The left rear wheel of a pool robot needs a mudguard, carried from the body's shoulder above it. The wheel has its own axle, so this piece bears only knocks and its own weight.

Zero is the centre of the shoulder's flat end; x runs rearward, y up, z outward. The shoulder is 31.5 mm in radius. Three bosses, 6.2 mm across and 11 high, stand on it 13 mm from the centre, at 30, 90 and 150 degrees from x, for 2.9 mm screws. The wheel's centre is at x 38, y -80. Its radius is 46 and it spans z -19 to 20.

A round cap will cover the screws. Its rim has a radius of 19.5 and sits at z 19. Its skirt, radius 17.4, reaches down 5.7 and has a bead of radius 17.9 whose upper edge is 4.1 below the rim.

It works under water and must not trap air. Stay within z 25. Yearly need: 20,000.

Hub, leg and fender are one moulding in glass-filled PP, which stays stiff on a long reach and stands pool water. It is a shell about 2 mm thick, open toward the body, so the mould parts at its back and the piece has no thick spots.

The hub matches the shoulder's 31.5 mm radius. Its floor lies on the three bosses at z 11, with the screws in a recess above. Three catches in that recess, each 30 degrees wide, reach in to radius 17.5 and hold the cap's bead by 0.4 mm. Windows in the floor let the core rise under them, so they need no slides.

The fender's back runs 55 mm from the wheel's centre and opens toward the rear. Under its skin about 6 mm is left to the tyre. It reaches from z -12 to 21.

Eight dimples round the hub each have a 1.6 mm hole, through which trapped air leaves.

The model, in build123d:

```python
"""Left rear arm."""

import math
from build123d import *

ADD = Mode.ADD
CUT = Mode.SUBTRACT
UP = Vector(0, 0, 1)
DRAFT = 0.6
SEAM_Z = 126
WHEEL_Y, WHEEL_R = 339, 46
SHOULDER_Y = 301
SHOULDER_R = 31.5
DIMPLE_HOLE = 1.6  # in each dimple of the hub: they let the air out
FENDER_R, FENDER_IN = 55, 12
FENDER = [(FENDER_R, a) for a in (175, 155, 135, 115, 95)] + [(57, 74), (63.5, 52)]  # its back: radius and angle about the wheel
SHOULDER_SCREWS = [(13 * math.cos(math.radians(a)), 13 * math.sin(math.radians(a))) for a in (30, 90, 150)]
SHOULDER_BOSS = 11
SMALL_CLEAR = 3.4


def tan(degrees):
    return math.tan(math.radians(degrees))


def polar(r, degrees):
    return r * math.cos(math.radians(degrees)), r * math.sin(math.radians(degrees))


def face(points, plane=Plane.XY, radii=()):
    """A polygon on a plane, with a radius at each corner that has one."""
    corners = [plane.from_local_coords(p) for p in points]
    shape = Face(Wire.make_polygon(corners))
    for corner, r in zip(corners, radii):
        if r:
            shape = shape.fillet_2d(r, [shape.vertices().sort_by_distance(corner)[0]])
    return shape if shape.normal_at().dot(plane.z_dir) > 0 else -shape


def profile(*points):
    """A section of (radius, z) corners, to revolve about Z."""
    return face(points, Plane.XZ)


def post(d, root, tip, mode=ADD):
    """A drafted boss or pocket along z at the current locations: d across at its tip, wider at its root."""
    radii = (d / 2 + abs(tip - root) * tan(DRAFT), d / 2)
    with Locations((0, 0, (root + tip) / 2)):
        Cone(*(radii if root < tip else radii[::-1]), abs(tip - root), mode=mode)


def bore(d, a, b, mode=CUT):
    """A straight hole or rod along z at the current locations."""
    with Locations((0, 0, (a + b) / 2)):
        Cylinder(d / 2, abs(b - a), mode=mode)


def on_wheel(r, degrees, z=0):
    """A point about the rear wheel, seen from the rear arm's hub."""
    return Vector(WHEEL_Y - SHOULDER_Y, WHEEL_R - SEAM_Z, z) + Vector(polar(r, degrees))


def fender_band(z, top, under, trim):
    """A strip between two depths under the fender's back, shortened by trim at both ends."""
    back = Edge.make_spline([on_wheel(r, a, z) for r, a in FENDER])
    spots = [(trim + (back.length - 2 * trim) * k / 10) / back.length for k in range(11)]
    upper, lower = ([back @ t + (back % t).cross(UP) * depth for t in spots] for depth in (top, under))
    return Face(Wire([Edge.make_spline(upper), Edge.make_line(upper[-1], lower[-1]), Edge.make_spline(lower[::-1]), Edge.make_line(lower[0], upper[0])]))


def arm_web(less, z, r):
    """The leg between the hub and the fender."""
    arc = Edge.make_three_point_arc(*(on_wheel(r, a, z) for a in (88 + 1.1 * less, 115, 143 - 1.1 * less)))
    sides = Wire.make_polygon([arc @ 1, (-24 + less, -15, z), (28.5 - less, 4, z), arc @ 0], close=False)
    return Face(Wire([arc, *sides.edges()]))


def catches(*section):
    return [Solid.revolve(profile(*section), 30, Axis.Z).rotate(Axis.Z, a) for a in (45, 165, 285)]


def catch_windows():
    return catches((16, SHOULDER_BOSS - 1), (18.2, SHOULDER_BOSS - 1), (18.1, 15), (16.3, 15))


def rear_dimples():
    return [Pos(*polar(27, a), 20.3) for a in range(25, 249, 28)]


face_z, web_z = 21, 17.5
with BuildPart() as room:
    revolve(profile((0, 0), (SHOULDER_R - 2, 0), (SHOULDER_R - 2.2, 10.6), (27.8, 14.8), (22, 18.3), (19.7, 17), (19.5, SHOULDER_BOSS), (0, SHOULDER_BOSS)), Axis.Z)
    with BuildPart(mode=Mode.PRIVATE) as leg:
        loft([arm_web(2, 0, FENDER_R + 0.1), arm_web(2.25, web_z - 2, FENDER_R + 0.35)])
        post(39, 20, SHOULDER_BOSS, CUT)
    add(leg.part)
    loft([fender_band(-FENDER_IN - 1, 2.3, 9, 0), fender_band(face_z - 2.2, 2.8, 9, 0)])
with BuildPart() as arm:
    revolve(profile((0, 0), (SHOULDER_R, 0), (SHOULDER_R - 0.15, 10), (SHOULDER_R - 0.55, 10), (SHOULDER_R - 0.6, 12), (29.5, 16), (21.5, face_z), (20.1, face_z), (20, face_z - 2), (0, face_z - 2)), Axis.Z)
    loft([arm_web(0, 0, FENDER_R - 1), arm_web(0.2, web_z - 1.5, FENDER_R - 1), arm_web(1.5, web_z, FENDER_R - 1)], ruled=True)
    loft([fender_band(-FENDER_IN, 0.2, 7, 0.7), fender_band(0, 0, 7, 0.5), fender_band(face_z - 1.4, 0.3, 7, 1.55), fender_band(face_z, 1.6, 6.6, 2.5)], ruled=True)
    add(room.part, mode=CUT)
    post(36, face_z, SHOULDER_BOSS + 2, CUT)
    add(catches((17.5, 15), (19, 15), (19, 18), (17.55, 17)))  # for the cap's bead
    add(catch_windows(), mode=CUT)
    with Locations(*SHOULDER_SCREWS):
        bore(SMALL_CLEAR, 0, face_z)
    with Locations(*rear_dimples()):
        Sphere(3, mode=CUT)
        bore(DIMPLE_HOLE, -7, 0)

result = arm.part
```
